In a brushless motor, a rotating bell carries a propeller directly. The shaft joins bell and propeller to two bearings in the fixed base. Heights are in mm from the motor's mounting face.

- Bearings 685 (bore 5) at 2.5 to 7.5 and 11 to 16. The shaft must come out by hand for service.
- A 0.2 shim and an O-ring, 5 x 1.5, lie on the upper bearing. The O-ring must be squeezed to 1.2.
- Thrust, 29 N upwards, must go into the lower bearing's inner ring through an M3 screw and washer from below.
- Bell cap: aluminium, bore 5 H7, from 18.3 to 23.5. The shaft must not turn in it while a lock nut is run on, up to 1.6 N m.
- Propeller hub, bore 5.03, from 23.5 to 30.5; above it an M5 nut, 7.1 high.
- 20,000 rpm. 12,000 a year.

One shaft needs two opposite fits: loose in the bearings and tight in the bell. I turn it from 420 stainless, harden it and grind both diameters.

The journal is 4.99 mm, so it slides through both bearings by hand. The bell's seat is 5.03 mm. In a 5 H7 bore with normal grinding tolerance that leaves 0.010 to 0.030 mm of interference. I estimate that the loosest pair just holds the nut's 1.6 N m, so that limit needs a test.

The lower end is flush with the inner ring at 2.5 mm, and the washer bears on both. Its M3 thread is 6.5 mm deep. The section round the thread is 12.5 mm², so 29 N gives about 2 MPa.

A collar, 7.6 mm across, has its lower face at 17.4 mm, which leaves exactly 1.2 mm for the O-ring above the shim. Its upper face stops the bell at 18.3. The top is 5 mm across for the M5 thread and ends at 38.5, just above the nut. It has a 2 mm hole, 6 deep.

The model, in FreeCAD:

```python
"""Motor shaft."""

import FreeCAD as App
import Part
from FreeCAD import Vector

TAP_DRILL_M3, EDGE = 2.5, 0.3
SEAT_H = 6
TUBE_TOP = 16
Z_LOW_BEARING = 2.5
STATOR_H = 10
MAGNET_H = 11
Z_MAGNET = SEAT_H + (STATOR_H - MAGNET_H) / 2
Z_CAP = Z_MAGNET + MAGNET_H
CAP_RECESS_H = 1.8
CAP_H = 7
SHAFT_D = 5
SHAFT_PRESS = 0.03
COLLAR_D = 7.6
SHAFT_TOP = 38.5
JOURNAL_D = SHAFT_D - 0.01  # ground to g6: it slides through both bearings by hand, and the bell comes off again
SHAFT_THREAD = 6.5
SHAFT_HOLE = 8
TIP_HOLE_D = 2
TIP_HOLE_L = 6
O_RING_GAP = 1.2
SHIM_T = 0.2
Z_SHAFT, Z_COLLAR = Z_LOW_BEARING, TUBE_TOP + SHIM_T + O_RING_GAP
Z_PROP = Z_CAP + CAP_H


def half_section(points):
    """A face through (radius, height) points, to be revolved about z."""
    corners = [Vector(r, 0, z) for r, z in points]
    return Part.Face(Part.makePolygon(corners + corners[:1]))


def shaft_side():
    """From the lower end up: journal, collar, seat of the bell, seat of the propeller, thread."""
    r, seat, collar, top = SHAFT_D / 2, (SHAFT_D + SHAFT_PRESS) / 2, COLLAR_D / 2, Z_CAP + CAP_RECESS_H
    return [(r - EDGE, Z_SHAFT), (JOURNAL_D / 2, Z_SHAFT + EDGE), (JOURNAL_D / 2, Z_COLLAR), (collar, Z_COLLAR), (collar, top), (seat, top), (seat, Z_PROP - 0.5),
            (r, Z_PROP - 0.5), (r, SHAFT_TOP - 0.6), (r - 0.6, SHAFT_TOP)]


tip, core = TIP_HOLE_D / 2, TAP_DRILL_M3 / 2
shaft = half_section([*shaft_side(), (tip, SHAFT_TOP), (tip, SHAFT_TOP - TIP_HOLE_L), (0, SHAFT_TOP - TIP_HOLE_L - 0.6 * tip),
                      (0, Z_SHAFT + SHAFT_HOLE + 0.6 * core), (core, Z_SHAFT + SHAFT_HOLE), (core, Z_SHAFT + SHAFT_THREAD),
                      (1.5, Z_SHAFT + SHAFT_THREAD), (1.5, Z_SHAFT)]).revolve(Vector(0, 0, 0), Vector(0, 0, 1), 360)

result = shaft
Part.show(result)
```
